Lower end fitting for the swinging tube of a 100 A outdoor fuse: it holds, hinges and connects the tube. Sizes count from the hinge axis, fuse closed.

- **Hinge:** two open hooks, 12.6 mm wide, in 4 mm cheeks 43 mm apart. The fitting lifts straight out.
- **Tube:** epoxy glass, 35 mm outside, 17.5 mm bore, leaning out 10° from the post. Its axis passes 18 mm in front; its end is 14 mm up along it. Gas must escape below.
- **Contact:** a 21 mm wide spring presses with about 51 N on a face parallel to the post, 13 mm behind and 44 mm up.
- **Fuse link:** a 5 mm cord leaves the bore 15.5 mm in front and ends in a 16 mm loop under an M6 screw, worked by spanner.
- **Hook stick:** an eye of 26 mm bore, uppermost when the tube hangs 148° from closed.
- **Stop:** rubber hollowed to 20.5 mm radius, with a 10 mm wide groove down its middle to clear a screw head, catches the fitting 20 mm from the axis, with an estimated 770 N peak.
- Outdoors, 25 years; 20,000 a year.

Socket, hinge and contact point three different ways, and 100 A runs through the piece. One investment casting in brass CC754S avoids joints in that path; the socket is bored and the threads are tapped afterwards.

The collar is 41 mm outside to suit the rubber stop. Its 35.2 mm socket leaves 0.1 mm all round for epoxy, and an M4 screw locks the tube. The tube's end stands on two legs, 20 mm apart, so the link's 16 mm loop fits between them.

The 12 mm trunnions have 0.6 mm of play in the hooks. At the stop each takes about 385 N, 3 mm from its leg: 1.2 N·m on 170 mm³, or 7 MPa.

The contact lug is set back 10° against the tube, so it stands parallel to the post when closed. It spans 27 to 57.5 mm above the axis, well past the spring's 44 mm. A 14 × 7 mm stay carries its current at 1 A/mm².

The cord bends round a 2.5 mm corner on its way to the screw. The eye sits behind the legs and points up when the tube hangs.

The part in CadQuery (millimetres):

```python
"""Lower ferrule. The origin lies on the tube's axis, 18 in front of the hinge axis; Z runs up the tube, which leans out 10 degrees."""

from math import cos, radians, sin
import cadquery as cq

BLEND, SMALL_BLEND = 1, 0.6  # corners of the castings
SCREW_D = 4
TRUNNION_D = 12
CHEEK_GAP = 43
CHEEK_T = 4
LEAN, OFFSET = 10, 18
TUBE_D = 35
BORE = 17.5
BOND = 0.1
COLLAR_D = 41
LOWER_COLLAR = (14, 38)
BOSS_D = 8
BOSS_H = 1.5
AXLE_D, WEB_W, WEB_BACK, STAY_W, STAY_T, STAY_L = 15, 20, -24, 14, 7, 12
LEG_TOP = ((-20, 24), (-6, 24))  # where the trunnions' legs meet the collar
BLOCK_X, BLOCK_Z = -22.5, 6  # seat of the lower link screw between the legs
LIFT_X, LIFT_Z, LIFT_T = -31, -7.5, 4.5  # lifting eye, uppermost when the tube hangs
PLATE_W, PLATE_T = 24, 4.5
LOWER_FACE, LOWER_PLATE = -13, (27, 57.5)  # contact lug, upright, from the trunnions
RING_D = 36
RING_BORE = 26
LINK_SCREW = 6
LINK_SCREW_L = 16
TIP_R = 2.5
LINK_X = -2.5
LINK_D = 5
SOCKET_D = TUBE_D + 2 * BOND


def polar(length, angle):
    return length * cos(radians(angle)), length * sin(radians(angle))


def near(shapes, x, y=0, z=0):
    point = cq.Vertex.makeVertex(x, y, z)
    return min(shapes.vals(), key=lambda shape: shape.distance(point))


def contact_plate(face, corners):
    """An upright plate with round corners, in a frame that leans with the tube."""
    return (
        cq.Workplane("YZ", origin=(face, 0, 0))
        .polyline([*corners, *[(-y, z) for y, z in corners[::-1]]])
        .close()
        .extrude(PLATE_T)
        .edges("|X")
        .fillet(3)
        .rotate((0, 0, 0), (0, 1, 0), -LEAN)
    )


low, high = LOWER_COLLAR
middle = (low + high) / 2

part = (
    cq.Workplane("XY", origin=(0, 0, low))
    .circle(COLLAR_D / 2)
    .extrude(high - low)
    .edges("%CIRCLE")
    .fillet(1)
)
boss = cq.Workplane("YZ", origin=(0, 0, middle)).circle(BOSS_D / 2).extrude(COLLAR_D / 2 + BOSS_H)
part = part.union(boss)

# legs
heel, sole, toe = [(x - OFFSET, z) for x, z in (polar(AXLE_D / 2, angle) for angle in (165, 257.5, 350))]
legs = (
    cq.Workplane("XZ", origin=(0, COLLAR_D / 2, 0))
    .moveTo(*heel)
    .threePointArc(sole, toe)
    .lineTo(*LEG_TOP[1])
    .lineTo(*LEG_TOP[0])
    .close()
    .extrude(COLLAR_D)
)
gap = cq.Workplane("XY", origin=(0, 0, BLOCK_Z - AXLE_D)).box(
    4 * OFFSET, WEB_W, AXLE_D, centered=(True, True, False)
)
part = part.union(legs).cut(gap)

# the link's tail bends round its front corner
front, back = LINK_X - LINK_D / 2, LIFT_X - LIFT_T
web = (
    cq.Workplane("XZ", origin=(0, WEB_W / 2, 0))
    .polyline([
        (back, BLOCK_Z), (front, BLOCK_Z), (front, BLOCK_Z + 4), (-BORE / 2, low), (-OFFSET, low),
        (-OFFSET, high), (WEB_BACK, high), (WEB_BACK, low + 11), (BLOCK_X - 5.5, low + 6), (back, BLOCK_Z + 4.5),
    ])
    .close()
    .extrude(WEB_W)
    .edges(cq.selectors.NearestToPointSelector((front, 0, BLOCK_Z)))
    .fillet(TIP_R)
)
part = part.union(web)

eye = (
    cq.Workplane("YZ", origin=(back, 0, LIFT_Z))
    .circle(RING_D / 2)
    .circle(RING_BORE / 2)
    .extrude(LIFT_T)
    .faces("<X")
    .edges()
    .fillet(BLEND)
)
part = part.union(eye)

plate = contact_plate(LOWER_FACE, [(PLATE_W / 2, z) for z in LOWER_PLATE]).translate((-OFFSET, 0, 0))
part = part.union(plate)

stay_x, stay_z = WEB_BACK + 1 - STAY_L, high - 1.5 - STAY_T
stay = cq.Workplane("XY", origin=(stay_x, 0, stay_z)).box(
    STAY_L, STAY_W, STAY_T, centered=(False, True, False)
)
part = part.union(stay)

# both ends of the stay
part = (
    part.edges(
        cq.selectors.BoxSelector(
            (stay_x, -STAY_W / 2 - 1, stay_z - 1),
            (WEB_BACK + 1, STAY_W / 2 + 1, stay_z + STAY_T + 1),
            boundingbox=True,
        )
    )
    .edges("not |X")
    .fillet(BLEND)
)

for side in (1, -1):
    trunnion = cq.Workplane("XZ", origin=(-OFFSET, side * COLLAR_D / 2, 0)).cylinder(
        CHEEK_GAP - COLLAR_D + 2 * (CHEEK_T + 1), TRUNNION_D / 2
    )
    part = part.union(trunnion)

roots = [(-OFFSET, side * COLLAR_D / 2, TRUNNION_D / 2) for side in (1, -1)]
roots += [(LIFT_X, 0, BLOCK_Z), (COLLAR_D / 2, -BOSS_D / 2, middle)]
part = part.newObject([near(part.edges(), *root) for root in roots]).fillet(SMALL_BLEND)

# the tube's end stands on the legs
part = part.cut(cq.Workplane("XY", origin=(0, 0, low)).circle(SOCKET_D / 2).extrude(high - low))
part = part.cut(cq.Workplane("YZ", origin=(0, 0, middle)).circle(SCREW_D / 2).extrude(COLLAR_D))
part = part.cut(
    cq.Workplane("XY", origin=(BLOCK_X, 0, BLOCK_Z)).circle(LINK_SCREW / 2).extrude(LINK_SCREW_L - 2)
)

result = part
```
